- An index plunger locks a sliding battery tray in a guided vehicle. This piece holds the plunger.
- Datum: the plunger's axis, which is horizontal and square to the tray's side wall.
- Plunger: M12 × 1.5 body with a locknut; its 6 mm pin stands out 5 mm beyond the body.
- Tray wall: 2 mm thick, sliding past along x.
- Standing surface: a steel ledge 15 mm below the axis, 18.9 mm deep, starting 1 mm from the tray wall.
- Load: 250 N along x on the pin, when someone tugs at the locked tray.
- A hand reaches over the piece to the plunger's knob.
- Dry, indoors. Quantity: 200 a year.

All this piece has to offer is a thread at the right height and a foot to weld down. I cut it from 8 mm S235 plate, 28 mm wide and 29 mm high, with the thread 15 mm above the foot.

The thread settles the thickness: 8 mm gives five full turns of M12 × 1.5. It also leaves most of the ledge's 18.9 mm free for the weld and for setting the lug close to the tray, where the short pin reaches through the wall. There are 8 mm of steel on each side of the thread.

The tug hardly matters: 250 N at 15 mm is 3.75 N m, or about 4 MPa at the foot. The upper corners are rounded to 8 mm for the hand that reaches the knob. Laser cutting gives the outline and the tapping hole in one go.

The part in CadQuery (millimetres):

```python
"""Latch lug. Stands on the ledge beside the tray and holds the tray's plunger.

Drawn with the plunger's axis as z and with y up; z = 0 is the face toward the tray.
"""

import cadquery as cq

SEAM = 1
SILL_Z = 45
STRIP = 5
TRAY_GUIDE = (330, 10, STRIP + SEAM)
KEEPER_T = 4
LATCH_Z = 70
LATCH_THREAD = 12
LATCH_LUG = (28, 8)


half, foot = LATCH_LUG[0] / 2, SILL_Z + TRAY_GUIDE[2] + KEEPER_T - LATCH_Z
lug = (
    cq.Workplane("XY")
    .moveTo(0, (half + foot) / 2)
    .rect(2 * half, half - foot)
    .extrude(LATCH_LUG[1])
    .edges("|Z and >Y")
    .fillet(8)
    .faces(">Z")
    .workplane(origin=(0, 0, 0))
    .hole(LATCH_THREAD)
)

result = lug
```
